When the user presses a pipette's release key, this slide moves back 2.5 mm with it and spreads two hooks until the tip drops; the key may be pushed with 20 N. Take the key's 2.2 mm screw as centre and the key's foot as y = 0, counted to the rear: the hooks' inner faces stand at x ±12 with their front edges at y 5.5, they pivot 10.3 mm above the screw, and their barbs, 10.8 mm below it, hold the flange by 0.95 mm. Two return springs, 2.6 mm inside and 6 long, stand at x ±7.8, 4.4 mm up, against housing towers that begin at y 8 and have holes 2.6 mm wide at the mouth, narrowing to 2.25 at y 24.5; the yearly need is 20,000.

One push has to open both hooks equally, so a single plate carries both wedges. It is injection moulded in PBT-GF30, which stays stiff at the wedges' roots, and all its projections point to the rear, so it needs no side cores.

- The wedges rise 0.3 mm per millimetre. Over 2.5 mm they push the hooks 0.75 mm outward, about 9 mm below their pivots. At the barbs that is 1.7 mm, and the hold is only 0.95.
- At 20 N each wedge pushes sideways with up to 10 / 0.3 = 33 N. Beside its inner gusset it is 2.6 mm thick: 33 × 2 / 4.3 = 15 MPa.
- Two pins, 13 mm long, run in the towers and keep the slide square when the key is pressed off centre. They also carry the return springs.
- The plate is 2 mm thick, with a 2.4 mm hole for the key's screw.

CAD program (FreeCAD, mm):

```python
"""Release slide."""

import FreeCAD as App
import Part
from FreeCAD import Vector
from math import radians, tan

DRAFT = 0.6
SLOPE = tan(radians(DRAFT))
SCREW = 2.2
RING_SPRING_X = 7.8
HOOK_T = 13
HOOK_IN = 12
RELEASE_Y, WEDGE_Z, WEDGE, GUIDE_Z, KEY_SCREW_Z = (-12, -10), (16, 20), 0.3, 23.1, 18.7
KEY_TRAVEL = 2.5


def about(part, y, z):
    """The piece with its own origin at this place of the handle."""
    return part.translated(Vector(0, -y, -z))


def block(x0, x1, y0, y1, z0, z1):
    return Part.makeBox(x1 - x0, y1 - y0, z1 - z0, Vector(x0, y0, z0))


def frustum(*ends):
    """A solid between two rectangles: x, x, z, z at y."""
    wires = []
    for x0, x1, z0, z1, y in ends:
        corners = [Vector(x0, y, z0), Vector(x1, y, z0), Vector(x1, y, z1), Vector(x0, y, z1)]
        wires.append(Part.makePolygon(corners + corners[:1]))
    return Part.makeLoft(wires, True, True)


def rib(x0, x1, z0, z1, top, root):
    """A block with these sizes at y = top, which grows by the draft toward y = root."""
    g = abs(root - top) * SLOPE
    return frustum((x0, x1, z0, z1, top), (x0 - g, x1 + g, z0 - g, z1 + g, root))


def boss(x, z, d, top, root):
    """A round boss or hole, d across at y = top, which grows by the draft toward y = root."""
    high = abs(root - top)
    return Part.makeCone(d / 2, d / 2 + high * SLOPE, high, Vector(x, top, z), Vector(0, root - top, 0))


(front, back), touch = RELEASE_Y, -HOOK_T / 2
wide = HOOK_IN + WEDGE * (KEY_TRAVEL + 0.1)

# the wedge that spreads a hook
outline = [(0, front), (wide - 0.8, front), (wide + 0.1, back - 0.8), (wide, touch - KEY_TRAVEL - 0.1), (HOOK_IN - WEDGE, touch + 1),
           (10.1, touch + 1), (10, back + 1.5), (8.5, back), (0, back)]
points = [Vector(x, y, WEDGE_Z[0]) for x, y in outline]
wedge = Part.Face(Part.makePolygon(points + points[:1])).extrude(Vector(0, 0, WEDGE_Z[1] - WEDGE_Z[0]))
wedge = wedge.common(rib(-1, 14, WEDGE_Z[0] + 0.15, WEDGE_Z[1] - 0.15, 0, front - 1))

half = wedge.fuse(block(0, 10, front, back, WEDGE_Z[0], GUIDE_Z + 2.5)).removeSplitter()
half = half.fuse(boss(RING_SPRING_X, GUIDE_Z, 2.05, 3, back)).removeSplitter()
part = half.fuse(half.mirror(Vector(0, 0, 0), Vector(1, 0, 0))).removeSplitter()
part = part.cut(boss(0, KEY_SCREW_Z, SCREW + 0.2, front, back))

result = about(part, front, KEY_SCREW_Z)
Part.show(result)
```
